Needed: 200,000 a year of the first gear in the drive of a floor robot, which passes a small motor's torque to two gear trains at once. The motor's 2 mm knurled shaft stands 9 mm above its mounting face, the datum; the motor's seat takes up the first 2 mm. On each side, 15 mm from the shaft, runs an acetal wheel with 46 teeth of module 0.5 and a profile shift of −0.3, its face from 4.9 to 7.4 mm above the datum. The motor can ride up by 0.3 mm in its seat, and the wheels have 0.2 mm of end play each way. It turns at 10,500 rpm and gives 3.7 mN m at stall; the housing is closed.

Two wheels at 15 mm leave room for 14 teeth. So few teeth would be undercut at the root, so the profile is shifted by +0.3, more than the 0.18 that 14 teeth need. It matches the wheels' −0.3 and keeps the distance.

The load is small: 3.7 / 3.5 = 1.06 N at stall. Even if one wheel takes it all, the tooth sees 1.06 / (2.5 × 0.5 × 0.33) = 2.6 MPa. Moulded acetal is ample, and it runs quietly at this speed.

The pinion is 4.4 mm long and sits from 4.2 to 8.6 mm. It overlaps the wheels by 0.7 mm below and 1.2 mm above, so the full face stays in mesh when motor or wheels shift.

The bore is 1.92 mm, a press fit on the knurl, with a lead-in at each end so that it can go on either way up. About 2 mm of acetal remains between bore and tooth root to hold the press.

The part in build123d (millimetres):

```python
"""Motor pinion. Its lower end is at z = 0, which is 4.2 mm above the motor's mounting face."""

import functools
import math
from build123d import *

LEAD = 0.3  # lead-in of bores and spigots
MODULE = 0.5
PINION_TEETH = 14
SHIFT = 0.3
BACKLASH = 0.1
PIN_D = 2
PRESS = 0.08
MOTOR_PINION_H = 4.4


def polar(radius, angle):
    return radius * math.cos(math.radians(angle)), radius * math.sin(math.radians(angle))


def turned(*corners):
    """A body of revolution about Z, from the corners (r, z) of its section; a third number rounds that corner."""
    with BuildPart() as body:
        with BuildSketch(Plane.XZ) as section:
            Polygon(*[corner[:2] for corner in corners], align=None)
            for r, z, radius in (corner for corner in corners if len(corner) == 3):
                fillet(section.vertices().sort_by_distance((r, z, 0))[0], radius)
        revolve(axis=Axis.Z)
    return body.part


def through(d, low, high):
    """A hole with a lead-in at each end."""
    return turned((0, low), (d / 2 + LEAD, low), (d / 2, low + LEAD), (d / 2, high - LEAD), (d / 2 + LEAD, high), (0, high))


def flank(module, teeth, shift, backlash, steps):
    """Points (radius, angle from the tooth's middle) on a 20 degree involute flank, from root to tip."""
    pitch, pressure = module * teeth / 2, math.radians(20)
    base, root, tip = pitch * math.cos(pressure), pitch + module * (shift - 1.25), pitch + module * (shift + 1)
    involute = lambda angle: math.tan(angle) - angle
    half = (module * (math.pi / 2 + 2 * shift * math.tan(pressure)) - backlash / 2) / (2 * pitch) + involute(pressure)
    start = max(base, root)
    radii = [root] * (root < base) + [start + (tip - start) * k / steps for k in range(steps + 1)]
    return [(r, math.degrees(half - involute(math.acos(min(base / r, 1))))) for r in radii]


@functools.cache
def spur_outline(module, teeth, shift=0, backlash=BACKLASH):
    """A spur gear with a tooth on +x."""
    side = flank(module, teeth, shift, backlash, 2)
    with BuildSketch() as outline:
        with BuildLine(mode=Mode.PRIVATE) as tooth:
            for way in (-1, 1):
                points = [polar(r, way * a) for r, a in side]
                ThreePointArc(*points[-3:])
                if len(points) > 3:
                    Line(*points[:2])
            (root, root_angle), (tip, tip_angle) = side[0], side[-1]
            Line(polar(tip, -tip_angle), polar(tip, tip_angle))
            Line(polar(root, root_angle), polar(root, 360 / teeth - root_angle))
        make_face([edge.rotate(Axis.Z, 360 * k / teeth) for k in range(teeth) for edge in tooth.edges()])
    return outline.sketch


with BuildPart() as pinion:
    extrude(spur_outline(MODULE, PINION_TEETH, SHIFT), MOTOR_PINION_H)
    add(through(PIN_D - PRESS, 0, MOTOR_PINION_H), mode=Mode.SUBTRACT)

result = pinion.part
```
